A hand control is put down on wet floors with its head resting on a short loose tube, and this part closes each end of that tube. The tube is PVC, 50 mm outside and 45.2 mm bore, and lies on its side in any position. Water that gets in must run out again, while pebbles and fingers stay out. The ends carry no load beyond knocks. Two per set makes ten a year.

The tube can come to rest at any angle, so there has to be a drain near its lowest point whichever way it lies. A regular pattern of holes over the whole bore gives that: 3.2 mm holes at 4.8 mm pitch in staggered rows, about 40% open. The outermost holes, centred 22 mm out, reach past the edge of the bore, and together with those just inside them they come within about 0.2 mm of its bottom all the way round. Holes further out would lie over the tube's wall and drain next to nothing.

The disc is 50 mm across, flush with the tube, and is glued to its end face. With the holes taken off, about 330 mm² of contact remains, enough for a part that carries nothing.

Stainless sheet of 1 mm stands up to knocks and wet floors, and keeps the 1.6 mm bridges between holes stiff. Laser cutting makes outline and holes in one go. Carried on through the rim, the pattern would leave sharp points where a hand picks up the tube, twelve of them of about 50° at the six holes centred 24 mm out. So it stops short, and at least 1.4 mm of sheet is left between the holes and a plain round edge. All edges are deburred before the disc is glued on.

The part in build123d (millimetres):

```python
"""Perforated disc, laser cut; all edges are deburred."""

from math import hypot, radians, sin, tan
from build123d import *

CAN_D = 50
MESH_T = 1
MESH_HOLE = 3.2
MESH_PITCH = 4.8


def drill(holes, point=118):
    """Cuts drilled, countersunk and tapped holes from the part that is being built."""
    for h in holes:
        r = h.d / 2
        points = [(0, 0), (h.sink / 2, 0), (r, h.sink / 2 - r)] if h.sink else [(0, 0), (r, 0)]
        if h.thread:
            points = [(0, 0), (h.thread[0] / 2, 0), (h.thread[0] / 2, h.thread_depth), (r, h.thread_depth)]
        points += [(r, h.depth), (0, h.depth + r * tan(radians(90 - point / 2)))]
        plane = Plane(h.at, z_dir=h.along)
        revolve(section(points).moved(plane.location), Axis(h.at, h.along), mode=Mode.SUBTRACT)


def section(points):
    """A half section in the XZ plane, from (radius, z) points."""
    with BuildSketch(Plane.XZ) as s:
        with BuildLine():
            Polyline(*points, close=True)
        make_face()
    return s.sketch


def mesh_outline():
    """Only whole holes, at least the sheet's thickness inside the rim, so that hands meet a plain edge."""
    reach = int(CAN_D / MESH_PITCH)
    spots = [((i + j % 2 / 2) * MESH_PITCH, j * MESH_PITCH * sin(radians(60))) for i in range(-reach, reach) for j in range(-reach, reach)]
    with BuildSketch() as s:
        Circle(CAN_D / 2)
        with Locations(*[at for at in spots if hypot(*at) < CAN_D / 2 - MESH_HOLE / 2 - MESH_T]):
            Circle(MESH_HOLE / 2, mode=Mode.SUBTRACT)
    return s.sketch


sketch = mesh_outline()
t = MESH_T
holes = ()

with BuildPart() as p:
    extrude(sketch, t)
    drill(holes)

result = p.part
```
